We need the wall between engine and coolers in a tracked robot, 40 a year. Heights are from the ground, sides from the centreline.

- It is welded to the hull floor at 211 mm, to hull sides 412 mm out that end near 708, and under two ribs at 1,031, which lie 420 to 480 out.
- A camera tray 194 wide, 942 to 1,005 high, is welded to its front.
- The engine's fan turns in it: axis at 700 on the centreline, swept circle 417. The engine sways, so leave 15 mm round it.
- The radiator and oil cooler, 23 kg together, hang on four M6 screws, 293 out each side, at 475 and 912.
- Left side: 36 mm coolant necks 230 out at 479 and 908; grommets for 32 mm holes 350 out at 670 and 860; a grommet for a 50 mm hole 345 out at 790.
- Right side: a hot 60.3 mm exhaust pipe, 350 out at 545.

One flat plate can do all of this, so I cut it by laser from S355 and bend nothing. The radiator's screws decide the thickness: 6 mm gives an M6 thread one diameter of engagement without weld nuts.

The fan's opening is 450 mm, which leaves (450 − 417)/2 = 16.5 mm round the swept circle. The coolant necks get 40 mm holes. The exhaust gets 70 mm, nearly 5 mm all round, so that the pipe doesn't touch as the hull shakes.

Up to 740 mm the plate is 824 wide and fits between the hull sides. Above their top edges it spreads to 960, so that it reaches the full width of both ribs. Between the ribs the top edge drops to 1,006, just above the camera tray, which leaves the tray's whole rear edge something to be welded to.

The part in CadQuery (millimetres):

```python
"""Bulkhead."""

import cadquery as cq

SKIN = 3
HULL = 8
TAPPED = 6
SEAM = 450
HOOD = 1040
DECK_FRONT = 725
HULL_HALF = 420
FLOOR = 205
FAN_Z = 700
FAN_OPENING = 450  # leaves the fan room as the engine sways on its mounts
RADIATOR_FOOT = 455
RADIATOR_TOP = 932
RADIATOR_WIDTH = 560
OIL_COOLER_Z = 765
COOLER_HOSE_Y = -350
EXHAUST_Y = 350
EXHAUST_Z = 545


def row(count, pitch, middle=0):
    return [middle + pitch * (k - (count - 1) / 2) for k in range(count)]


def grid(xs, ys):
    return [(x, y) for x in xs for y in ys]


INNER = HULL_HALF - HULL
LOOM_HOLE = (-345, 790)
RADIATOR_SPOTS = grid(row(2, RADIATOR_WIDTH + 26), (RADIATOR_FOOT + 20, RADIATOR_TOP - 20))
RADIATOR_SPIGOTS = grid([-230], (RADIATOR_FOOT + 24, RADIATOR_TOP - 24))
COOLER_PORTS = row(2, 190, OIL_COOLER_Z)

head, ledge = HOOD - SKIN - TAPPED, DECK_FRONT + 15
half = [
    (INNER, FLOOR + TAPPED),
    (INNER, ledge),
    (SEAM + 30, head - 60),
    (SEAM + 30, head),
    (HULL_HALF - 2, head),
    (HULL_HALF - 40, head - 25),
]

result = (
    cq.Workplane("YZ", origin=(-TAPPED, 0, 0))
    .polyline(half + [(-y, z) for y, z in half[::-1]])
    .close()
    .pushPoints([(0, FAN_Z)])
    .circle(FAN_OPENING / 2)
    .pushPoints([(EXHAUST_Y, EXHAUST_Z)])
    .circle(70 / 2)
    .pushPoints([LOOM_HOLE])
    .circle(50 / 2)
    .pushPoints(RADIATOR_SPIGOTS)
    .circle(40 / 2)
    .pushPoints(grid([COOLER_HOSE_Y], COOLER_PORTS))
    .circle(32 / 2)
    .pushPoints(RADIATOR_SPOTS)
    .circle(6 / 2)
    .extrude(TAPPED)
)
```
